A drone's foam fuselage opens at the top under thin lids. Crews lift the battery out several times a day, and the foam edge beside the lids gets worn. This part protects that edge along the left side and frames the lids.

Datum: the deck's highest point on the centreline, x forward, y left.

- Length to cover: the tail at x = -434 to the nose cap at x = 204.
- The fuselage side is at y = 85 up to x = 70, then curves inward with a 1,500 mm radius.
- The lids' edge follows the side, 19 mm in from it. The lids are 1.2 mm thick and should end flush with this part.
- The foam's outer shoulder is rounded to 5 mm and must stay foam.
- From 10 mm in from the side, the foam is stepped down 1.2 mm to take this part and the lids.
- Seen from the side, the deck falls forward with a 700 mm radius all the way to the nose cap. Aft it falls with a 1,500 mm radius up to 6.6 degrees, then straight.
- Sun, rain, fingers, battery corners.

Quantity: 40 a year.

What wears the foam is rubbing, not load, so a thin strip of tough plastic is enough. ASA stands sunlight, and a 1.2 mm sheet ends flush with the lids.

The strip is 7.4 mm wide. Its inner edge leaves a 0.6 mm gap to the lids, so they drop in without catching. Its outer edge stays 11 mm in from the fuselage side, which leaves the rounded shoulder whole and some flat foam beside it.

The inward curve toward the nose is cut by laser in the flat sheet, because a strip can't be bent edgewise without buckling. Only the gentle arch of the deck is formed, hot, so no spring force is left to peel the ends off the foam. One piece covers the whole 637 mm, with no joint for a finger to catch. It is glued down and has no holes.

CAD program (build123d, mm):

```python
"""Left deck rail. The deck's highest point is at x = 0, z = 102."""

import math
from itertools import pairwise
from build123d import *

HALF, TAPER_X, TAPER_R = 85, 70, 1500
NOSE_X = 204
TAIL_X = -434
CROWN_Z, DECK_RADII, DECK_SLOPE = 102, (700, 1500), 6.6
ARCH_FLAT = 2  # half of the flat between two bends of a sheet
LID_T = 1.2
LID_INSET = 19
RAIL_INSET = 11
SEAM = 0.6
CLEAR_M3 = 3.4
CUT = Mode.SUBTRACT
Z = Vector(0, 0, 1)


def sin(a):
    return math.sin(math.radians(a))


def cos(a):
    return math.cos(math.radians(a))


def tan(a):
    return math.tan(math.radians(a))


def block(xs, ys, zs, radius=0, mode=Mode.ADD):
    """A pad or pocket between these limits, its upright edges rounded."""
    with BuildSketch(Plane.XY.offset(min(zs))) as plan:
        with Locations((sum(xs) / 2, sum(ys) / 2)):
            size = abs(xs[1] - xs[0]), abs(ys[1] - ys[0])
            RectangleRounded(*size, radius) if radius else Rectangle(*size)
    extrude(plan.sketch, abs(zs[1] - zs[0]), mode=mode)


class Arch:
    """A line in side view: a short flat, an arc to each side, and aft a straight slope from `steepest` on. way: 1 faces up, -1 down."""

    def __init__(self, x, z, radii, steepest=45, way=1):
        self.x, self.z, self.radii, self.steepest, self.way = x, z, radii, steepest, way

    def radius(self, x):
        return self.radii[x < self.x]

    def lean(self, x):
        angle = math.degrees(math.asin(max(abs(x - self.x) - ARCH_FLAT, 0) / self.radius(x)))
        return angle if x > self.x else -min(angle, self.steepest)

    def point(self, x, sink=0):
        r, a = self.radius(x), abs(self.lean(x))
        drop = r * (1 - cos(a)) + (abs(x - self.x) - ARCH_FLAT - r * sin(a)) * tan(a)
        return x - sink * sin(self.lean(x)), self.z - self.way * (drop + sink * cos(a))

    def spans(self, x0, x1):
        knots = self.x - ARCH_FLAT - self.radii[1] * sin(self.steepest), self.x - ARCH_FLAT, self.x + ARCH_FLAT
        return [(a, b, abs(self.lean(b) - self.lean(a))) for a, b in pairwise([x0, *(k for k in knots if x0 < k < x1), x1])]

    def trace(self, x0, x1, sink=0):
        for a, b, turn in self.spans(x0, x1):
            if turn > 0.001:
                ThreePointArc(self.point(a, sink), self.point((a + b) / 2, sink), self.point(b, sink))
            else:
                Line(self.point(a, sink), self.point(b, sink))

    def band(self, x0, x1, outer, inner):
        with BuildSketch(Plane.XZ) as side:
            with BuildLine():
                self.trace(x0, x1, outer)
                self.trace(x0, x1, inner)
                for x in (x0, x1):
                    Line(self.point(x, outer), self.point(x, inner))
            make_face()
        return side.sketch

    def seat(self, x, y, sink=0):
        """A place on a line that faces up, with z square to it."""
        along, high = self.point(x, sink)
        return Pos(along, y, high) * Rot(0, self.lean(x), 0)


DECK = Arch(0, CROWN_Z, DECK_RADII, DECK_SLOPE)


def plan_outline(inset):
    """The fuselage from above, which narrows toward the nose."""
    half, radius, reach = HALF - inset, TAPER_R - inset, NOSE_X + 10 - TAPER_X
    with BuildSketch() as plan:
        with BuildLine():
            Polyline((TAIL_X - 10, 0), (TAIL_X - 10, half), (TAPER_X, half))
            taper = TangentArc((TAPER_X, half), (TAPER_X + reach, half - radius + math.sqrt(radius**2 - reach**2)), tangent=(1, 0))
            Line(taper @ 1, (TAPER_X + reach, 0))
            mirror(about=Plane.YZ.rotated((0, 0, 90)))
        make_face()
    return plan.sketch


def lid_blank(x0, x1, outer=0, inset=LID_INSET):
    with BuildPart() as lid:
        extrude(DECK.band(x0, x1, outer, LID_T), HALF, both=True)
        extrude(plan_outline(inset), CROWN_Z + 10, dir=Z, mode=Mode.INTERSECT)
    return lid.part


side = 1
holes = ()

with BuildPart() as rail:
    add(lid_blank(TAIL_X, NOSE_X - SEAM, inset=RAIL_INSET))
    extrude(plan_outline(LID_INSET - SEAM), CROWN_Z + 10, dir=Z, mode=CUT)
    block((TAIL_X - 5, NOSE_X), (0, -side * HALF), (0, CROWN_Z + 10), mode=CUT)
    for spot in holes:
        with Locations(DECK.seat(*spot)):
            Cylinder(CLEAR_M3 / 2, 4 * LID_T, mode=CUT)

result = rail.part
```
